- Job: seal the connector plate on a robot's base, so that spray stays out of the terminal box behind it.
- Datum: centre of the opening, x across, y up.
- Box face: machined, with an opening 340 × 150 mm, corner radius 16.
- Plate: steel, 380 × 186 mm, corner radius 6. It stands 1.2 mm off the face when tight.
- Eight M6 screws pass through at x = ±60 and ±180, y = ±83.
- Environment: water and garnet dust, 5 to 40 °C, no oil. The plate comes off now and then for a new battery.
- 100 a year.

The seal has to fill a 1.2 mm gap and survive reopening. I take 1.5 mm sheet, which the screws squeeze by 0.3 mm, or 20%. EPDM stands water and weather, and there is no oil here to swell it.

The outline follows the plate and the inside follows the opening, so nothing hangs into the box. The 6.6 mm screw holes leave 4.7 mm of rubber to the opening at the long sides, the narrowest place. Keeping the frame in one piece avoids joints at the corners.

At 100 a year a laser cuts it straight from sheet, and no cutting die has to be paid for.

The model, in CadQuery:

```python
"""Socket gasket."""

import cadquery as cq


def corners(w, h, x=0, y=0):
    return tuple((x + i * w / 2, y + j * h / 2) for i, j in ((-1, -1), (1, -1), (1, 1), (-1, 1)))


CLEARANCE = {3: 3.4, 4: 4.5, 5: 5.5, 6: 6.6, 8: 9, 10: 11, 12: 13.5, 16: 17.5, 20: 22, 24: 26}  # ISO 273

SOCKET_WINDOW = (340, 150)
GASKET_T = 1.5  # as cut
SOCKET_PLATE = (380, 186)
SOCKET_SCREWS = corners(360, 166) + corners(120, 166)

window = cq.Workplane("XY").rect(*SOCKET_WINDOW).extrude(GASKET_T).edges("|Z").fillet(16)

result = (
    cq.Workplane("XY")
    .rect(*SOCKET_PLATE)
    .extrude(GASKET_T)
    .edges("|Z")
    .fillet(6)
    .cut(window)
    .faces(">Z")
    .workplane(origin=(0, 0, GASKET_T))
    .pushPoints(SOCKET_SCREWS)
    .hole(CLEARANCE[6])
)
```
